A trailing arm carries one drive wheel of a delivery robot and lets it move from 1.4° down to 7.7° up. From the pivot axis: two flanged bushes, 16 mm outside and 12 mm long with 2 mm flanges, turn on a pin in a clevis 40.4 mm wide; 125 mm behind lies a 20 mm axle with a flat 8.5 mm above its centre, held down by a cap with four M8 screws at 36 × 18 mm, tightened to 12 N m; 195 mm behind, a spring of 32 mm outside diameter presses down, 2 mm below the axis level, round an upright M10 rod. The spring gives 175 N at rest, and with its rubber stop up to 1 kN at full bump, and the wheel's load acts 74 mm to the side of the arm. The floor plate is 32 mm below the axis, and 400 arms are needed a year.

Pivot and axle must be parallel or the wheel runs askew, so the arm is milled from 6061-T6 with pivot bore and axle saddle cut in one setting. It is 36 mm wide; with the bush flanges that leaves 0.4 mm of play in the clevis.

The axle drops into an open saddle 20.04 mm wide. The arm's top face lies at 8 mm, below the axle's flat at 8.5, so the cap presses on the axle and not on the arm. The M8 threads are 19 mm deep.

Under the axle 12 mm of metal remains, and this is the weak section in bending. At full bump it sees 1,000 N × 70 mm / (36 × 12² / 6) = 81 MPa in bending. The wheel then carries 1,000 N × 195 / 125 = 1,560 N, which at 74 mm to the side twists the arm with 115 N m. If all of that passes under the axle, it adds 115,000 N mm / (0.267 × 36 × 12²) = 83 MPa of shear. Together they make √(81² + 3 × 83²) = 165 MPa, under the alloy's yield of about 240. The cap's screws bend this section too, and here the arm as drawn falls short. At 12 N m each pulls with about 12 / (0.2 × 0.008) = 7,500 N. Two on each side, 18 mm from the axle's middle, give 15,000 N × 18 mm / (36 × 12² / 6) = 312 MPa, over the yield, and the 25 N m usual for M8 would double that. The axle's close fit spreads its load and lowers the figure, but that is not enough to rely on.

So the arm's underside must go from 22 to 26 mm below the axis, which leaves 16 mm under the axle. The screws then give 270,000 N mm / (36 × 16² / 6) = 176 MPa. The spring bends the section the other way and adds nothing to this; with the twist's 115,000 N mm / (0.25 × 36 × 16²) = 50 MPa of shear it comes to √(176² + 3 × 50²) = 196 MPa, under the yield. At 1.4° down the lower underside still clears the floor plate by 2 mm. The screws get 12 N m and no more.

The tail thins to 14 mm. A recess of 33 mm, 2 mm deep, centres the spring, and an 18 mm hole lets the arm tilt round the rod.

CAD program (build123d, mm):

```python
"""Swing arm."""

from build123d import *

ARM_L = 125
ARM_W = 36
ARM_TOP = 8
ARM_BOTTOM = -22
ARM_BOSS = 16
TAIL_T = 14
BUSH_D = 16
CLAMP_PITCH = (36, 18)
SPRING_ARM = 195
SPRING_D = 32
SPRING_SINK = 2
AXLE_R = 10
PITCH = {3: 0.5, 4: 0.7, 5: 0.8, 6: 1, 8: 1.25}
SIDES = (-1, 1)


def broken(points, edge=0.5):
    """A half section with its outside corners chamfered."""
    out = []
    for a, b, c in zip(points[-1:] + points[:-1], points, points[1:] + points[:1]):
        u, v = (Vector(a) - Vector(b)).normalized(), (Vector(c) - Vector(b)).normalized()
        out += [(b[0] + edge * w.X, b[1] + edge * w.Y) for w in (u, v)] if b[0] > 0 and v.cross(u).Z > 0.99 else [b]
    return out


def half_section(points, edge=0.5):
    with BuildSketch(Plane.XZ) as section:
        Polygon(*(broken(points, edge) if edge else points), align=None)
    return section.sketch


def tapped(d, depth):
    """A blind tapped hole from z = 0 down, with the tap drill's run-on."""
    core = (d - PITCH[d]) / 2
    with BuildPart() as hole:
        revolve(half_section([(0, -depth - 3 * PITCH[d]), (core, -depth - 3 * PITCH[d]), (core, -depth), (d / 2, -depth), (d / 2, 0), (0, 0)], 0), Axis.Z)
    return hole.part


def corners(dx, dy, x=0, y=0):
    return [(x + i * dx / 2, y + j * dy / 2) for i in SIDES for j in SIDES]


def at_height(points, z, turn=Location()):
    return [Pos(x, y, z) * turn for x, y in points]


def arm_outline():
    tip, slope = SPRING_ARM + 22, ARM_L + 33
    with BuildSketch() as outline:
        Polygon((0, -ARM_BOSS), (60, ARM_BOTTOM), (slope - 5, ARM_BOTTOM), (slope + 14, -TAIL_T), (tip, -TAIL_T), (tip, 0), (slope + 14, 0), (slope, ARM_TOP), (60, ARM_TOP), (0, ARM_BOSS), align=None)
        fillet([v for v in outline.vertices() if 0 < v.X < tip], 12)
        fillet(outline.vertices().group_by(Axis.X)[-1], 2)
        Circle(ARM_BOSS)
        with Locations((ARM_L, 10)):
            SlotCenterToCenter(20, 2 * AXLE_R + 0.04, rotation=90, mode=Mode.SUBTRACT)
    return outline.sketch


CLAMP_HOLES = corners(*CLAMP_PITCH, ARM_L)

with BuildPart() as part:
    extrude(Plane.XZ * arm_outline(), ARM_W / 2, both=True)
    with Locations(*[Pos(0, s * ARM_W / 2, 0) * Rot(-90 * s, 0, 0) for s in SIDES]):
        CounterSinkHole(BUSH_D / 2, BUSH_D / 2 + 0.4, ARM_W, 90)
    with Locations(*at_height(CLAMP_HOLES, ARM_TOP)):
        add(tapped(8, 19), mode=Mode.SUBTRACT)
    with Locations((SPRING_ARM, 0)):
        CounterBoreHole(9, SPRING_D / 2 + 0.5, SPRING_SINK)

result = part.part
```
